- Connects a 13 mm bore garden hose, held by a clip, to a tap's spout.
- Datum: the spout's flat sealing face; distances run down from it.
- Spout: 16 mm mouth.
- Rubber washer: 24 mm outside, 14.6 mm hole, 1.5 mm thick, squeezed to 1.2 mm against the face. The tail has to centre it.
- Union nut: an inward lip with a 21 mm bore, from 2.2 to 3.6 mm, pulls the tail up. The tail is dropped in from above, through the nut's G3/4 thread, which is 24.1 mm inside its crests. The nut must turn freely round the tail while slack.
- Loads: 200 N pull on the hose; water at 1.0 MPa, 2 MPa on test.
- Waterway at least 64 mm².
- Outdoors. 100,000 a year.

Turning from CW617N bar gives crisp barbs and a flat sealing flange in two chuckings, and tumbling takes off the burrs.

Three barbs of 14.9 mm stretch the 13 mm hose by 15%. They rise gently towards the spout and drop back steeply to 14 mm, so the hose goes on more easily than it comes off. The 11.5 mm bore gives 104 mm² and leaves 1.25 mm of wall at the roots.

The flange fills the 1 mm between washer and lip. At 23.9 mm across it just passes through the nut's thread, and overlaps the lip by 1.45 mm all round. It is thin, and the place to watch when the union is overtightened.

A 20.6 mm boss under the flange centres the tail in the lip with 0.2 mm of play all round. On top, a 15 mm rim holds the washer central. It is 1 mm high, so it stops 0.2 mm short of the spout's face.

The model, in CadQuery:

```python
"""Hose tail. The origin is the underside of its flange, 2.2 mm below the spout's face; z runs up towards the spout."""

import cadquery as cq

LEAD = 0.3  # flat on each barb's crest; the chamfer on the tail's end is 1.5 times this
LIP_T = 1.4
LIP_BORE = 21
TAIL_FLANGE_D, TAIL_FLANGE_T, TAIL_BORE, TAIL_RIM_D, TAIL_RIM = 23.9, 1, 11.5, 15, 1
TAIL_BOSS_D = LIP_BORE - 0.4  # backs the flange and centres the tail in the lip
TAIL_L, TAIL_D, BARB_D, BARB_ROOT_D = 22.3, 14.6, 14.9, 14  # for hose of 13 bore
BARBS, BARB_PITCH, BARB_FIRST, BARB_BACK = 3, 5.3, 4.3, 0.6


def turned(*outline):
    """A solid of revolution about z, from its outline as (diameter, z)."""
    return (
        cq.Workplane("XZ")
        .polyline([(d / 2, z) for d, z in outline])
        .close()
        .revolve(360, (0, 0, 0), (0, 1, 0))
    )


def barbs():
    """The tail's outline from its end to its flange, as (diameter, z)."""
    outline = [(BARB_ROOT_D - 2 * LEAD, -TAIL_L), (BARB_ROOT_D + LEAD, LEAD * 1.5 - TAIL_L)]
    for k in range(BARBS):
        crest = BARB_FIRST + k * BARB_PITCH - TAIL_L
        outline += [(BARB_D, crest - LEAD), (BARB_D, crest), (BARB_ROOT_D, crest + BARB_BACK), (BARB_ROOT_D, crest + 2 * BARB_BACK)]
    return outline + [(TAIL_D, -LIP_T - BARB_BACK), (TAIL_D, -LIP_T), (TAIL_BOSS_D, -LIP_T), (TAIL_BOSS_D, 0)]


tail = turned((TAIL_BORE, -TAIL_L), *barbs(), (TAIL_FLANGE_D, 0), (TAIL_FLANGE_D, TAIL_FLANGE_T),
              (TAIL_RIM_D, TAIL_FLANGE_T), (TAIL_RIM_D, TAIL_FLANGE_T + TAIL_RIM), (TAIL_BORE, TAIL_FLANGE_T + TAIL_RIM))  # the rim centres the washer

result = tail
```
